Background: the rear guards of an upper bunk span 1,900 mm and are too limber to stop a hard push alone. This piece backs them at mid-length from the side rail below.

Requirements, with heights from the floor:
- Side rail from 886 to 999, 21 thick, pine.
- Guards 65 high and 21 thick, centred at 1,095 and 1,229.
- The outer faces of all three are flush. The posts' outer faces lie 22 further out, and the bed stands against a wall, so the piece itself must stay within those 22.
- It may not rise above the top guard.
- A push of 500 N outward on the top guard.
- It is fitted at home, from outside, before the bed goes to the wall.
- 2,000 a year.

I use an upright of planed pine, 65 x 21, which stays 1 mm inside the posts' outer faces. It is 370 long: its top is flush with the upper guard and its foot reaches down to 891.5, almost the rail's full height.

That reach matters. The push levers the upright about its foot, and the upper screw in the rail holds it back. If the guards gave no help, that screw would carry 500 x 337.5 / 83.5 = 2,020 N. So the rail gets two 7 mm furniture screws, at 911 and 975, through 7.5 mm holes. One should hold about 2,100 N, an estimate to be tested. The guards only press against the upright, so a countersunk 4 mm screw in each is enough.

The wood is the weak spot. The same full push bends it at the upper screw with 127 N·m on 4,226 mm³, or 30 MPa, above the 24 of graded pine. It relies on the guards taking a share, which a test must show.

It is cut, drilled in a jig and lacquered.

CAD program (OpenSCAD, mm):

```openscad
/* Rear stiffener. It backs the long guards; all its screws go in from outside.
The origin is the middle of the piece, 1076.5 above the floor; z is up and +y is outward. */

$fn = 96;

BOARD = 21;
EASE = 2;
GUARD_H = 65;
GUARD_Z = [1095, 1229];                 // middles of the guards
STIFFENER_L = 370;
REAR_TIE_Z = [911, 975];
CLEAR_7 = 7.5;
CLEAR_4 = 4.5;
SINK_4 = 8;
STIFFENER_Z = GUARD_Z[1] + GUARD_H / 2 - STIFFENER_L / 2;
eps = 0.01;

// A pine board with its four long edges eased.
module planed(x, y, z) {
    linear_extrude(z, center = true)
        offset(r = EASE) offset(delta = -EASE)
            square([x, y], center = true);
}

// Outer face: local z points outward
module outside(z) {
    translate([0, BOARD / 2, z - STIFFENER_Z])
        rotate([-90, 0, 0])
            children();
}

// Hole through the board, down from the outer face.
module hole(d) {
    translate([0, 0, -BOARD - eps])
        cylinder(h = BOARD + 2 * eps, d = d);
}

// Through hole with a 90 degree countersink.
module csk_hole(d, sink) {
    hole(d);
    translate([0, 0, -sink / 2])
        cylinder(h = sink / 2 + eps, r1 = 0, r2 = sink / 2 + eps);
}

module upright() {
    difference() {
        planed(GUARD_H, BOARD, STIFFENER_L);
        for (z = GUARD_Z) outside(z) csk_hole(CLEAR_4, SINK_4);
        for (z = REAR_TIE_Z) outside(z) hole(CLEAR_7);
    }
}

upright();
```
